When a robot's lift shaft overshoots at the top of its stroke, something soft must stop it. The shaft is Ø25 and runs up through a nut whose flat lower end is Ø42. Below the nut, a steel ring of Ø46 is held on the shaft. With the shaft at the top of its stroke, that ring's upper face is 14 mm below the nut, and your part goes between the two. It must not touch the nut within the stroke; leave at least 2 mm. The blow to design for is 38 J, from shaft and drive at 1.6 m/s without a load; with a heavy load the controller lowers the speed. The shaft's retaining clip bears 45 kN. The part must not slide or rattle on the shaft, and the nut turns with the shaft, so there is no rubbing. Dry indoor air, some grease. Yearly need: 400.

Stopping 38 J within a few millimetres calls for a tough elastic material, so this is a plain ring of TPU, 90 Shore A, turned from rod. At 400 a year so simple a ring doesn't repay a mould.

It is 11 mm high. Of the 14 mm available, 3 mm stay free at the end of the stroke. It should squeeze by about 5 mm. The mean force is then 38 J / 5 mm = 7.6 kN, and the peak about twice that, some 16 kN, to be tested. That is well under the clip's 45 kN.

The Ø46 outside matches the steel ring, so the whole lower face is supported, and it reaches past the nut's Ø42 end. The bore is Ø24.6, 0.4 mm under the shaft's size, so the ring grips and can't rattle. Its outer edges are broken 0.5 mm.

CAD program (OpenSCAD, mm):

```openscad
// Collar buffer. Urethane: the 38 J of quill and drive at full speed squeeze it by 5, with some 16 kN.

$fn = 96;

LEAD_IN = 0.5;
QUILL_D = 25;
COLLAR_D = 46;
COLLAR_BUFFER = 11;
COLLAR_GRIP = 0.4;

// A ring with broken outer edges.
module sleeve(bore, outside, z0, z1, edge = 0.3) {
    r = outside / 2;
    rotate_extrude()
        polygon([
            [bore / 2, z0],
            [r - edge, z0],
            [r, z0 + edge],
            [r, z1 - edge],
            [r - edge, z1],
            [bore / 2, z1]
        ]);
}

sleeve(QUILL_D - COLLAR_GRIP, COLLAR_D, 0, COLLAR_BUFFER, LEAD_IN);
```
